Holder for the forward-looking driving camera of a patrol robot. The picture must stay square to the robot, so the camera may only tip up and down when it is set.

- Camera: 56 wide, 64 high, 44 deep, 173 g. An M5 thread in each side, at half depth and 20 mm below its middle.
- Pivot line: 53 mm above the deck, across the robot.
- Deck: two M4 screws, 16 mm either side of the centre, on a line directly below the pivot line.
- The camera must tip freely past anything under it.
- 5 g jolts, or 8.5 N at the camera's middle.
- Outdoors, 150 a year.

Only one movement is wanted, so the base is fixed by two screws 32 mm apart, which stop it from turning, and the two side screws are the only pivot.

The part is a U of 2.5 mm mild steel, laser cut, folded and powder coated. Its inside width equals the camera's 56 mm, so the pivot screws clamp straight through the legs. These are 24 mm wide and 61 mm high, with 8 mm corners above the pivot holes.

The camera's lower corner swings at √(12² + 22²) = 25 mm. From the pivot down to the deck screws' heads there are 48 mm, so it passes with 23 mm to spare.

A sideways jolt acts 73 mm above the deck. Each leg takes 4.25 N × 70.5 mm over 25 mm³, or 12 MPa at its root.

CAD program (build123d, mm):

```python
"""Eye bracket."""

import math
from build123d import *

DECK_Z = 355
YOKE_T = 2.5
EYE_Z = 428
EYE_W = 56
EYE_PIVOT = -20
EYE_SCREWS = (-16, 16)
CLEAR = {3: 3.4, 4: 4.5, 5: 5.5, 6: 6.6, 8: 9}
DOWN = (Align.CENTER, Align.CENTER, Align.MAX)
FLIP = Rot(180, 0, 0)


def facing(point, normal, x_dir=None):
    """A place whose z points out of a face."""
    return Plane(point, x_dir=x_dir or ((0, 1, 0) if abs(normal[0]) > 0.9 else (1, 0, 0)), z_dir=normal).location


def below(points, z):
    return [Pos(x, y, z) * FLIP for x, y in points]


def drill(places, diameter, depth):
    with Locations(*places):
        Cylinder(diameter / 2, depth, align=DOWN, mode=Mode.SUBTRACT)


def fold(thickness, inside, base, *flanges, radius=None):
    """Sheet metal from the sharp outlines of one side. A flange is (number of the wall it hangs on, outline); the base is wall 0.
    Each shared edge becomes a bend, and walls that only meet are cut back for a corner seam. The metal lies toward inside."""
    radius = radius or thickness
    walls = [[Vector(p) for p in outline] for outline in (base, *(f[1] for f in flanges))]
    edges = lambda wall: list(zip(wall, wall[1:] + wall[:1]))
    normal = lambda wall: sum((p.cross(q) for p, q in edges(wall)), Vector()).normalized()

    def shared(one, other):
        for i, (p, q) in enumerate(edges(one)):
            way = (q - p).normalized()
            for j, ends in enumerate(edges(other)):
                runs = [(e - p).dot(way) for e in ends]
                if all((e - p).cross(way).length < 1e-3 for e in ends) and min(max(runs), (q - p).length) - max(min(runs), 0) > 1:
                    return i, j, runs[0] < runs[1]

    if normal(walls[0]).dot(Vector(inside)) < 0:
        walls[0].reverse()
    for k, (parent, _) in enumerate(flanges, 1):
        if shared(walls[parent], walls[k])[2]:
            walls[k].reverse()
    cuts, bends = [[0] * len(wall) for wall in walls], []
    for k in range(1, len(walls)):
        for other in range(k):
            if meet := shared(walls[other], walls[k]):
                i, j, _ = meet
                p, q = edges(walls[k])[j]
                angle = normal(walls[other]).get_angle(normal(walls[k]))
                side = 1 if normal(walls[k]).cross(q - p).dot(normal(walls[other])) > 0 else -1
                reach, bent = radius + thickness * (side > 0), other == flanges[k - 1][0]
                cuts[other][i] = cuts[k][j] = (reach if bent else thickness + 0.1) * math.tan(math.radians(angle / 2))
                bends += [(other, i, k, j, side * reach, side * angle)] * bent
    flats = []
    for wall, cut in zip(walls, cuts):
        up = normal(wall)
        lines = [(p + up.cross(q - p).normalized() * c, (q - p).normalized()) for (p, q), c in zip(edges(wall), cut)]
        flats.append([p + u * ((q - p).cross(v).dot(up) / u.cross(v).dot(up)) for (p, u), (q, v) in zip(lines[-1:] + lines[:-1], lines)])
    solids = [Solid.extrude(Face(Wire.make_polygon(flat)), normal(flat) * thickness) for flat in flats]
    for parent, i, k, j, reach, angle in bends:
        (p, q), up = edges(flats[parent])[i], normal(flats[parent])
        way = (q - p).normalized()
        runs = sorted((e - p).dot(way) for e in edges(flats[k])[j])
        a, b = p + way * max(runs[0], 0), p + way * min(runs[1], (q - p).length)
        solids.append(Solid.revolve(Face(Wire.make_polygon([a, b, b + up * thickness, a + up * thickness])), abs(angle), Axis(p + up * reach, way * -math.copysign(1, angle))))
    return solids[0].fuse(*solids[1:], tol=1e-4).clean()


def level(z, x0, x1, y0, y1):
    return [(x0, y0, z), (x1, y0, z), (x1, y1, z), (x0, y1, z)]


def side_wall(x, *corners):
    return [(x, y, z) for y, z in corners]


def upright(x, y0, y1, z0, z1):
    return side_wall(x, (y0, z0), (y1, z0), (y1, z1), (y0, z1))


def channel(width, depth, height, thickness):
    """A U of strip, open toward +z, with its legs at both ends of x."""
    return fold(thickness, (0, 0, 1), level(0, -width / 2, width / 2, -depth / 2, depth / 2), *[(0, upright(s * width / 2, -depth / 2, depth / 2, 0, height)) for s in (1, -1)])


def leg_holes(width, height):
    return [facing((s * width / 2, 0, height), (s, 0, 0)) for s in (1, -1)]


width, pivot = EYE_W + 2 * YOKE_T, EYE_Z + EYE_PIVOT - DECK_Z
with BuildPart() as bracket:
    add(channel(width, 24, pivot + 8, YOKE_T))
    fillet(bracket.edges().filter_by(Axis.X).group_by(Axis.Z)[-1], 8)
    drill(below([(x, 0) for x in EYE_SCREWS], 0), CLEAR[4], YOKE_T)
    drill(leg_holes(width, pivot), CLEAR[5], YOKE_T)

result = bracket.part
```
